Design the shaft of a servo motor, 6,000 a year. Depths are from the flange face, positive to the rear.

- Output: plain, 24 k6, from -50 to 0, with an M8 centre thread to DIN 332.
- Seal lips: on 30 mm, between 2 and 9.
- Front bearing: 30 bore, from 14 to 27, inner ring 38.2 across. It must hold the shaft both ways.
- Rotor packs: from 60 to 164, bore 34 +0.07/0, keyway for a 5 mm key, with a 3 mm disc at each end. All are pressed on from the rear.
- Rear bearing: 20 bore, from 200 to 214.
- Resolver rotor: 17 bore, from 222 to 246, with a 3 mm key, clamped by an M16 x 1.5 nut 8 high. A loose spacer from 214 to 222 passes the clamping force on to the rear bearing's inner ring.

Loads are 650 N radial at -25, 125 N axial and 43 Nm, at up to 5,000 rpm.

Everything pressed on behind the front bearing arrives from the rear, so the steps fall from a 40 mm collar at depth 52 to 57 towards the tail: 34.1, 26, 20, 17 and M16. C45 bar is turned from both ends, and the seats are ground between centres.

The rotor seat of 34.1 is larger than any punched bore, so the fit carries the torque and the key only sets the angle. The seat runs on to 172, past the rear disc, because the packs may end a little early or late.

The front bearing sits between a 36 mm shoulder, lower than its inner ring, and a circlip groove of 28.6.

The seal's track is induction-hardened to at least 55 HRC, 1 mm deep, before the 30 mm is ground. At 5,000 rpm the lips run at 7.9 m/s, which calls for about 55 HRC, and plain C45 has only about 200 HB, so they would wear a groove in it. The hard band runs from depth 1 to 10, past the lips at both ends, and stops 2.4 mm short of the circlip groove.

A relief at the output shoulder lets the wheel grind the full 24 mm seat. It is the most stressed section, at 23.4 mm. 650 N x 25 mm gives 13 MPa there and 43 Nm gives 17 MPa, or 32 MPa combined, which is low for C45.

CAD program (OpenSCAD, mm):

```openscad
// Shaft.

$fn = 96;
eps = 0.01;

end_d = 24.01;
end_length = 50;
end_thread = 8;  // DIN 332 DS M8
end_sink_d = 12.2;
end_thread_depth = 19;  // DIN 332 DS M8
end_drill_depth = 25;
undercut_w = 2.5;  // the grinding relief at the shoulder
undercut_depth = 0.3;
undercut_angle = 15;
undercut_r = 0.4;
lead_in = 0.5;  // the chamfer on every step
front_bearing_w = 13;  // 6006-2RS, the fixed bearing
front_bearing_at = 14;
front_bearing_end = front_bearing_at + front_bearing_w;
circlip_groove_d = 28.6;
circlip_groove_w = 1.6;
stack = 104;
stack_at = 60;
stack_end = stack_at + stack;
rotor_key_w = 5;  // DIN 6885 A
rotor_key_length = 100;
rotor_key_at = stack_at + stack / 2;
rotor_key_in_shaft = 3;
resolver_key_w = 3;  // DIN 6885 A
resolver_key_length = 12;
resolver_key_at = 232;
resolver_key_in_shaft = 1.8;
key_fit = 0.02;
disc_t = 3;
seat_spare = 5;
journal_d = 30.01;  // the journal is induction-hardened from 1 to 10 for the seal, then ground
shoulder_d = 36;
collar_d = 40;
collar_w = 5;
core_seat_d = 34.1;
neck_d = 26;
rear_journal_d = 20.01;
resolver_seat_d = 16.98;
tail_thread = 16;
tail_end = 256;
tail_relief_d = 13.8;
tail_relief_w = 3;
tail_centre_d = 5;
end_drill_d = 6.8;
rear_bearing_w = 14;  // 6204-2RS, the floating bearing
rear_bearing_at = 200;
rear_bearing_end = rear_bearing_at + rear_bearing_w;
resolver_end = 246;

collar_end = stack_at - disc_t;
core_seat_end = stack_end + disc_t + seat_spare;
tail_from = resolver_end - 0.5;

// Diameter, from, to of each step.
shaft_steps = [
    [end_d, -end_length, 0],
    [journal_d, 0, front_bearing_end],
    [shoulder_d, front_bearing_end, collar_end - collar_w],
    [collar_d, collar_end - collar_w, collar_end],
    [core_seat_d, collar_end, core_seat_end],
    [neck_d, core_seat_end, rear_bearing_at],
    [rear_journal_d, rear_bearing_at, rear_bearing_end - 0.5],
    [resolver_seat_d, rear_bearing_end - 0.5, tail_from - tail_relief_w],
    [tail_thread, tail_from - tail_relief_w, tail_end]
];

// The outline from the output end to the tail; each step has its lead-in on the side that a part comes from.
shaft_points = [
    for (step = shaft_steps)
        let (r = step[0] / 2, start = step[1], end = step[2])
            each start < collar_end
                ? [[r - lead_in, start], [r, start + lead_in], [r, end]]
                : [[r, start], [r, end - lead_in], [r - lead_in, end]]
];

// The half section of a ring.
module ring(bore, outside, start, end) {
    translate([bore / 2, start])
        square([(outside - bore) / 2, end - start]);
}

// The half section of the grinding relief.
module undercut() {
    foot_r = end_d / 2 - undercut_depth;
    polygon([
        [end_d / 2 + 1, -undercut_w],
        [end_d / 2, -undercut_w],
        [foot_r, undercut_depth / tan(undercut_angle) - undercut_w],
        for (a = [180:-7.5:90])
            [foot_r + undercut_r + undercut_r * cos(a), -undercut_r + undercut_r * sin(a)],
        [end_d / 2 + 1, 0]
    ]);
}

// The half section of the threaded centre hole in the output end.
module end_centre() {
    core = end_drill_d / 2;
    translate([0, -end_length])
        polygon([
            [0, -eps],
            [end_sink_d / 2, -eps],
            [end_sink_d / 2, 0],
            [end_thread / 2, (end_sink_d - end_thread) / 2 / tan(30)],
            [end_thread / 2, end_thread_depth],
            [core, end_thread_depth],
            [core, end_drill_depth],
            [0, end_drill_depth + core * tan(31)]
        ]);
}

// The half section of the centre in the tail.
module tail_centre() {
    r = tail_centre_d / 2;
    translate([0, tail_end])
        polygon([[0, -r / tan(30)], [r, 0], [r, eps], [0, eps]]);
}

module keyway(w, length, at, in_shaft, seat_d) {
    slot_w = w - key_fit;
    translate([seat_d / 2 - in_shaft, 0, at])
        rotate([90, 0, 90])
            linear_extrude(w)
                hull()
                    for (side = [-1, 1])
                        translate([0, side * (length - slot_w) / 2])
                            circle(d = slot_w);
}

difference() {
    rotate_extrude()
        difference() {
            polygon([[0, -end_length], each shaft_points, [0, tail_end]]);
            ring(circlip_groove_d, collar_d, front_bearing_at - circlip_groove_w, front_bearing_at);
            undercut();
            ring(tail_relief_d, collar_d, tail_from - tail_relief_w, tail_from);
            end_centre();
            tail_centre();
        }
    keyway(rotor_key_w, rotor_key_length, rotor_key_at, rotor_key_in_shaft, core_seat_d);
    keyway(resolver_key_w, resolver_key_length, resolver_key_at, resolver_key_in_shaft, resolver_seat_d);
}
```
